- Sliding catch in a valve's foot. It snaps under one edge of a 35 mm top-hat rail as the valve is swung down by hand, and a screwdriver draws it back.
- Positions in mm: "out" from the rail's edge, "deep" from the foot's upper face, which the valve body covers.
- Rail: 1 thick, from 4.6 deep, with 0.3 of play outwards.
- Pocket: 5.8 wide, from 3.1 out and open at the back, floor 7.2 deep. A slot as wide cuts the floor up to 6.2 out. The foot ends 8.2 deep and 12.1 out. The valve overhangs it and the catch, at 0 deep up to 18.1 out, then 0.7 higher up to 30.8 out. In a stack, other valves stand against its sides.
- A post 3.1 wide stands in the pocket from 10.2 out. A 3.1 mm spring bears on it, 5.6 deep and 5.6 long: 2.3 N, or 5.9 N when 1.6 shorter.
- A 100 N tug on a tube 22.8 from the far hook puts 100 x 22.8 / 33.7 = 68 N on the catch.
- 200,000 a year.

The catch reaches 1.2 mm under the rail. Its flat upper face, 5.8 mm deep, leaves 0.2 mm over the rail's thickness and gives a pull no slope to push it back. Travel is 1.6 mm: the 1.2 mm of reach, 0.3 mm of rail play and 0.1 mm to spare.

The nose slopes 1.6 mm over 2.1 mm of height. Riding over the rail takes about 5.0 N x 1.6 / 2.1 = 4 N before friction, easy by hand.

Behind it the latch is a closed frame round the post, with the spring inside against its 1.5 mm front bar. The tail rises behind the foot and leaves about 2 mm for a screwdriver, which goes in from the side, under the valve, and is twisted to draw the latch out. In a stack the next valve bars that way, so only an end valve's latch can be reached; for any other, the valves on one side must first be slid away along the rail.

The nose is 5.6 mm wide and 2.4 mm high at its root. With 68 N acting 3.7 mm away it sees about 47 MPa, below acetal's yield of some 65 MPa. Acetal also slides in the foot without grease. It is moulded in one piece, parted along its underside.

The model, in build123d:

```python
"""Rail latch. Slides in the foot's heel, under the body; a blade twisted between the heel and its tail draws it back.

The rail's edge lies at X = 19.1, and +X points out; Z = 0 is the foot's upper face, and depths are negative Z.
"""

from build123d import *

DRAFT = 0.6
CUT = Mode.SUBTRACT
FOOT_X = (-24.5, 31.2)
FOOT_T = 4.6
FOOT_H = 8.2
RAIL_W = 35
RAIL_GAP = 1.2
RAIL_X = -15.9
RAIL_END = RAIL_X + RAIL_W
LATCH_X, LATCH_W, LATCH_FLOOR, LATCH_BITE, LATCH_TRAVEL, LATCH_BAR = (22.2, 34.5), 5.6, -7.2, 1.2, 1.6, 1.5
RAIL_SPRING_X = (LATCH_X[0] + LATCH_BAR, 29.3)


def rounded(corners):
    """A flat outline from (x, y, radius) corners."""
    with BuildSketch() as outline:
        Polygon(*[c[:2] for c in corners], align=None)
        for x, y, radius in corners:
            fillet(outline.vertices().sort_by_distance((x, y, 0))[0], radius)
    return outline.sketch


def window(u0, u1, v0, v1, radius=0.5):
    return rounded([(u0, v0, radius), (u1, v0, radius), (u1, v1, radius), (u0, v1, radius)])


def latch_window():
    with BuildPart() as room:
        with BuildSketch(Plane.XY.offset(LATCH_FLOOR)):
            add(window(RAIL_SPRING_X[0], LATCH_X[1] - LATCH_BAR, -1.65, 1.65, 0.2))
        extrude(amount=-LATCH_FLOOR, taper=-DRAFT)
    return room.part


(x0, x1), nose, throat, back = LATCH_X, RAIL_END - LATCH_BITE, -FOOT_T - RAIL_GAP, FOOT_X[1] - 0.2
with BuildPart() as latch:
    with BuildSketch(Plane.XZ):
        Polygon((nose, throat), (nose, throat - 0.3), (nose + LATCH_TRAVEL, -FOOT_H), (x0 + LATCH_BAR, -FOOT_H), (x0 + LATCH_BAR, LATCH_FLOOR),
                (x1, LATCH_FLOOR), (x1 - 0.1, -2), (x1 - LATCH_BAR + 0.2, -2), (x1 - LATCH_BAR - 0.2, -FOOT_T), (back, -FOOT_T), (back - 0.1, -0.1),
                (x0 + 0.06, -0.1), (x0 - 0.03, throat), align=None)
    extrude(amount=LATCH_W / 2, both=True)
    with BuildSketch(Plane.XY.offset(-FOOT_H)):
        add(window(nose - 1, x1 + 1, -LATCH_W / 2, LATCH_W / 2))
    extrude(amount=FOOT_H, taper=DRAFT, mode=Mode.INTERSECT)
    add(latch_window(), mode=CUT)

result = latch.part
```
